If a robot's vertical shaft falls, a rubber ring near its top lands on a fixed stop. We need the collar that holds this ring on the shaft.

The shaft is 25 mm, hardened, with six ball grooves along it, each 3.5 mm wide and 1.1 mm deep, and a circlip (1.2 thick, 28.6 mm outside) whose lower face lies 5 mm below the shaft's end. The ring is 26 × 40 × 30 mm, bonded to the collar's underside; its upper face belongs 25 mm below the shaft's end. In a hard landing the collar may dip into a round well 58 mm wide.

Allow 20 kN upward at the worst landing, a figure we still have to test. In daily use the collar must not rattle or creep, though the shaft reverses many times a minute. It has to come off with hand tools. Dry air, in plain view, 300 a year.

A clamp alone can't take the landing. Two M4 screws at about 4 kN each give roughly 0.15 × 2 × 8 = 2.4 kN of grip, against 20 kN. So the circlip must take most of the blow, 20 − 2.4 = 17.6 kN; the clamp stops rattling. But the circlip is rated for about 16 kN, and that on a full round shaft, while the ball grooves cut away about a quarter of its seat. With that circlip the joint is too weak by at least 1.6 kN. So we ask the shaft's designer for the heavy type of DIN 471, 25 × 2 mm, rated for about 45 kN, and for a groove widened upward to 2.15 mm, which leaves 5 − 2.15 = 2.85 mm of shaft above it. Less a quarter for the ball grooves, the heavy circlip carries about 0.75 × 45 = 34 kN, against 17.6 kN. Its lower face stays 5 mm below the shaft's end, so the collar fits under it. Until the shaft has both, the miss stands. The joint remains a weak spot to test.

The collar fills the 20 mm between ring and circlip. It is 40 mm across, like the ring, to back the rubber. It is turned from C45 and nickel-plated.

The turned edges have 0.8 mm chamfers except the upper edge of the bore. That one stays square, because it presses on the circlip: between 25 and 28.6 mm, less the gaps, there are 143 mm², so 20 kN gives 140 MPa, and less under the heavy circlip, which is wider. A chamfer there would push the load outward and tip the clip.

A 1.5 mm slit on one side lets the collar close. The two screws cross it 16 mm from the axis; their heads stand up to 1.7 mm proud.

The part in OpenSCAD (millimetres):

```openscad
// Stop collar. z = 0 is its underside, 25 mm below the shaft's end, and z points up.

$fn = 96;
eps = 0.01;

// M4 screws
M = 4;
CLEAR = 4.5;
SINK = 8;

SHAFT_D = 25;
COLLAR_D = 40;
COLLAR_H = 20;
SLIT = 1.5;
CHAMFER = 0.8;

PINCH_X = 16;
PINCH_HEIGHTS = [5.5, 14.5];

// A hole whose mouth is at y, going down along -y.
module drill(y, d, depth) {
    translate([0, y, 0])
        rotate([90, 0, 0])
            cylinder(d = d, h = depth);
}

// The screws across a collar's slit: counterbored on one side, tapped on the other.
module pinch_holes(x, heights, d) {
    for (z = heights)
        translate([x, 0, z]) {
            drill(d / 2, SINK, d / 2 - 6);
            drill(d / 2, CLEAR, d / 2);
            drill(0, M, d / 2 - 4);
        }
}

module collar_profile() {
    polygon([
        [SHAFT_D / 2 + CHAMFER, 0],
        [COLLAR_D / 2 - CHAMFER, 0],
        [COLLAR_D / 2, CHAMFER],
        [COLLAR_D / 2, COLLAR_H - CHAMFER],
        [COLLAR_D / 2 - CHAMFER, COLLAR_H],
        [SHAFT_D / 2, COLLAR_H],  // square under the circlip
        [SHAFT_D / 2, CHAMFER]
    ]);
}

module collar() {
    difference() {
        rotate_extrude() collar_profile();
        translate([0, -SLIT / 2, -eps])
            cube([COLLAR_D, SLIT, COLLAR_H + 2 * eps]);
        pinch_holes(PINCH_X, PINCH_HEIGHTS, COLLAR_D);
    }
}

collar();
```
